A row of lagged pipes climbs beside a steel mast before it crosses overhead. Near the mast's top the row is strapped to an upright plate. Something must hold this plate off the mast.

From the mast's face toward the pipes:
- the mast is a 60 mm square tube, wall 5 mm;
- the plate's back lies at 217 mm; the plate is 40 mm high and 540 mm wide, and is centred on the mast;
- pipes, liquid and lagging weigh about 80 kg in all. Brackets lower down carry them, but this joint should stand half of that weight, at the pipes' centreline 255 mm out.

Six a year are enough. The joint is permanent, stands indoors and gets painted.

The distance is given, so only the section is open. I use the mast's own: S355 square tube, 60 x 60 x 5 mm, sawn square at both ends to 217 mm and welded.

One end then covers the mast's full width, and its walls meet the mast's side walls in line. The other end is 20 mm higher than the 40 mm plate, so the plate meets only the tube's two side walls and is welded to these.

Half the weight, 400 N, acts 255 mm from the mast and makes 102 Nm. The tube's section modulus is about 18,000 mm³, so it sees 6 MPa. A smaller tube would carry that too, but this one comes from the same bar as the mast. The plate is welded on, so the arm has no holes.

The part in build123d (millimetres):

```python
"""Mast arm.

It lies along x, with its middle over the origin and its underside on z = 0.
The mast's face is at x = -108.5, the plate's back at x = 108.5.
"""

from build123d import *

MAST_ARM = (217, 60, 60)
X, Y, Z = Vector(1, 0, 0), Vector(0, 1, 0), Vector(0, 0, 1)
size = MAST_ARM
wall = 5
axis = "X"

k = "XYZ".index(axis)
ways, (length, w, h) = [(X, Y, Z)[(k + i) % 3] for i in range(2)], [size[(k + i) % 3] for i in range(3)]
with BuildPart() as piece:
    with BuildSketch(Plane((0, 0, size[2] / 2), x_dir=ways[1], z_dir=ways[0])):
        RectangleRounded(w, h, 1.5 * wall)
        RectangleRounded(w - 2 * wall, h - 2 * wall, 0.5 * wall, mode=Mode.SUBTRACT)
    extrude(amount=length / 2, both=True)

result = piece.part
```
